A robot's powered joint swings about an upright shaft. Six shafts a year are needed. Heights are from the upper face of the lower bearing.

- Bearings: 20 x 32 x 7 mm, filling -7 to 0 and 78 to 85.
- Encoder ring, bore 22.04 mm, from 2 to 15; it goes on from below.
- Swinging hub, bore 21 mm, from 17 to 69; it goes on from above and is bonded, so it wants a thin, even gap.
- Gear wheel, bore 20.03 mm, from 69 to 77.8. It is screwed to the hub, so drive torque bypasses the shaft.
- Ring and hub each need a positive stop.
- Loads at the peak: 1,314 N sideways from the gear teeth, and a 42 N m tipping moment from the hub.
- Swing ±45°, slow. The robot is carried by hand, so weight counts.

The shaft keeps two bearings, a gear and an encoder in line, so all its seats are turned in one chucking. I choose 7075 for strength at low weight.

One 24 mm collar, from 15 to 17 mm, stops both neighbours: the ring comes up to it from below, the hub down to it from above. Diameters step down from it each way. The ring's seat is 22 mm, the hub's 20.95 mm and the journals 20.01 mm, so every part passes the seats before its own. The hub's 0.05 mm of play is the gap for the bonding compound.

The worst place is just under the upper bearing. Gear and tipping loads add to about 1,680 N there, on a lever of 12.5 mm, or 21 N m. A 16 mm bore leaves a section modulus of 464 mm³, so the stress is 45 MPa. The bore takes out 64% of a 20 mm bar's weight but only 41% of its bending strength.

The model, in CadQuery:

```python
"""Yaw pivot."""

import cadquery as cq

YAW_SPAN = 78
WHEEL_W = 8
PIVOT_D = 20
PIVOT_BORE = 16
SEAT_W = 7
JOURNAL_D = PIVOT_D + 0.01  # k5
HUB_BORE = 21
HUB_SEAT, RING_SEAT, COLLAR_D, COLLAR_T = HUB_BORE - 0.05, 22, 24, 2  # the hub slides on cold, with 0.03 to 0.08 of play, and is bonded with retaining compound
ENCODER_ROOM = 17
LEAD = 0.4  # lead-in chamfers


def turned(profile):
    """A solid of revolution about z through (diameter, z) points."""
    return (
        cq.Workplane("XZ")
        .polyline([(d / 2, z) for d, z in profile])
        .close()
        .revolve(360, (0, 0), (0, 1))
    )


def pivot_profile(span):
    """From the encoder's end: journal, the ring's seat, the collar that stops ring and hub, the hub's seat, and the journal for wheel and bearing."""
    end, d, collar, hub = span + SEAT_W, JOURNAL_D, ENCODER_ROOM - COLLAR_T, span - WHEEL_W - 1.5
    return [(d - 2 * LEAD, -SEAT_W), (d, LEAD - SEAT_W), (d, 0), (RING_SEAT, 0), (RING_SEAT, collar), (COLLAR_D, collar), (COLLAR_D, ENCODER_ROOM),
            (HUB_SEAT, ENCODER_ROOM), (HUB_SEAT, hub - 1), (d, hub), (d, end - LEAD), (d - 2 * LEAD, end)]


def make_yaw_pivot():
    return turned([(PIVOT_BORE, -SEAT_W), *pivot_profile(YAW_SPAN), (PIVOT_BORE, YAW_SPAN + SEAT_W)])


result = make_yaw_pivot()
```
